Four arc chambers lie open at the front of each contactor in our transfer switch. This part closes them and holds down the two terminal shrouds. With two contactors a box, we need 6,000 a year.

Zero is the centre of the housing's front face, 55 mm wide; x runs across the poles, z outward. Barriers between the poles end at z = 0, at x = 0 and ±13 mm. The shrouds are 2 mm thick, lie on that face from y = ±14.5 mm outward, and have 7 mm screwdriver holes at y = ±26.5 mm. Two 2.2 mm tapping screws at (0, ±19) pass through the shrouds into the housing.

Carrier posts, 9.4 × 10 mm, come through at x = ±6.5 and ±19.5 mm. A cap joining them, 48.4 × 10 mm and 1 mm thick, comes down to z = 4.5 mm when the contactor pulls in. A 21 × 8 mm marker tag sits at (−13.5, −16.5). Expect arcs directly beneath.

The cover sits over arcs and between live poles, so I mould it in flame-retardant glass-filled nylon. All its features face front or back, and a plain two-part mould releases them.

The plate is 55 × 43 × 2 mm and rests on the shrouds, overlapping each by 7 mm, so two screws clamp all three parts. Its edge stops 1.5 mm short of the screwdriver holes.

Resting on the shrouds leaves the plate 2 mm above the housing's barriers, and neighbouring chambers would be joined there. Ribs on the underside, 2 mm deep and 28.6 mm long, fill that space between the shrouds.

Four 10 × 10.6 mm windows give the posts 0.3 mm clearance all round. Two rails across the front, 2 mm high, stiffen the plate where the windows weaken it. The cap comes down between them with 0.8 mm a side and stops 0.5 mm above the plate. Two short ribs stand beyond one rail; the tag has the flat area beyond the other.

The part in build123d (millimetres):

```python
"""Contactor cover. Its z = 0 is the plate's underside, 2 mm in front of the housing's face."""

from build123d import *

K_W = 56
POLE_PITCH, BAY_W = 13, 10
POST_L = 10
CHAMBER_L = 34
LID_T = 2
COVER_L = 43
COVER_FIX = [(0, -19), (0, 19)]
UP = (Align.CENTER, Align.CENTER, Align.MIN)


def plaque(width, height, t, radius, holes=(), d=0):
    """A flat rectangle with round corners and like holes."""
    with BuildPart() as piece:
        with BuildSketch():
            RectangleRounded(width, height, radius)
            if holes:
                with Locations(*holes):
                    Circle(d / 2, mode=Mode.SUBTRACT)
        extrude(amount=t)
    return piece.part


with BuildPart() as cover:
    add(plaque(K_W - 1, COVER_L, LID_T, 1, COVER_FIX, 2.4))
    with BuildSketch():  # ribs that carry the housing's barriers up between the shrouds
        Rectangle(K_W - 1, CHAMBER_L - 5.4)
        with GridLocations(POLE_PITCH, 0, 4, 1):
            Rectangle(BAY_W + 1.4, CHAMBER_L, mode=Mode.SUBTRACT)
    extrude(amount=-LID_T)
    with BuildSketch(Plane.XY.offset(LID_T)):
        with GridLocations(0, POST_L + 3, 1, 2):
            Rectangle(K_W - 5, 1.4)
        with Locations((-10, 13)), GridLocations(9, 0, 2, 1):
            Rectangle(1.4, 12)
    extrude(amount=LID_T)
    with GridLocations(POLE_PITCH, 0, 4, 1):
        Box(BAY_W, POST_L + 0.6, LID_T, align=UP, mode=Mode.SUBTRACT)

result = cover.part
```
